- Bottom of a square candle lantern. It carries a pillar candle 76 mm across (0.4 kg) and three upright glass panes, and ties four corner posts together.
- Heights are from the table, widths from the lantern's centre.
- The posts are angles. Their inside faces lie 74.4 mm from the centre on all four sides, and each covers from 62 mm out to the corner. The floor joins them there.
- The underside sits 10 mm above the table.
- The panes are 3 mm thick and stand on the floor at its rim. Their feet must be kept from sliding outward, over at least 8 mm of height.
- Nothing may rise above 25 mm, where it would hide the view.
- Spilt wax should stay in. A slight seep at the corners is acceptable.
- Load: about 37 N when the lantern is snatched up.
- Warm, sometimes damp. 20,000 a year, at low cost.

The floor must be a shelf, a wax tray and four bottom rails, so I make it one tray of 0.6 mm DC01 steel, painted after welding. Its edges turn up 12 mm, to 22 mm above the table, and stand 11.4 mm above the inside face. That holds the feet of the panes.

Outside it measures 148.8 mm, so the edges lie flat against the posts. Each edge is 146.4 mm long and laps a post by 11 mm, which leaves room for a spot weld.

The tray is notched in a progressive die, which wipes up two edges and folds the other two as it parts the piece off. The edges stop where the neighbouring bends begin, so the notches stay simple. This leaves a gap of just under 1 mm at each corner. A drawn tray would close it, but needs a large draw die, and the brief accepts a slight seep. The inside bend radius is one thickness, 0.6 mm.

CAD program (OpenSCAD, mm):

```openscad
// Floor. A tray: its edges are the bottom rails, with a narrow gap between them up each corner.
//
// Z = 0 is its underside, 10 mm above the table.

$fn = 96;

T = 0.6;
R = 0.6;                      // inside bend radius
HALF = 75;                    // centre to the outside of the posts
INNER = HALF - T;             // centre to the outside of the rails
FLOOR_Z = 10;
SILL_Z = 22;
BASE = 2 * (INNER - T - R);   // the flat of the floor, and the length of its rails
HEIGHT = SILL_Z - FLOOR_Z;
eps = 0.01;

// Upright rectangle with its bottom corners rounded about the bend centres.
module bend_outline(r, top) {
    hull() {
        for (x = [-BASE / 2, BASE / 2])
            translate([x, T + R]) circle(r = r);
        translate([-BASE / 2 - r, T + R])
            square([BASE + 2 * r, top - T - R]);
    }
}

// Cross-section of the floor with a rail bent up at each end.
module section() {
    difference() {
        bend_outline(T + R, HEIGHT);
        bend_outline(R, HEIGHT + eps);
    }
}

module floor_tray() {
    for (a = [0, 90])
        rotate([90, 0, a])
            linear_extrude(height = BASE, center = true)
                section();
}

floor_tray();
```
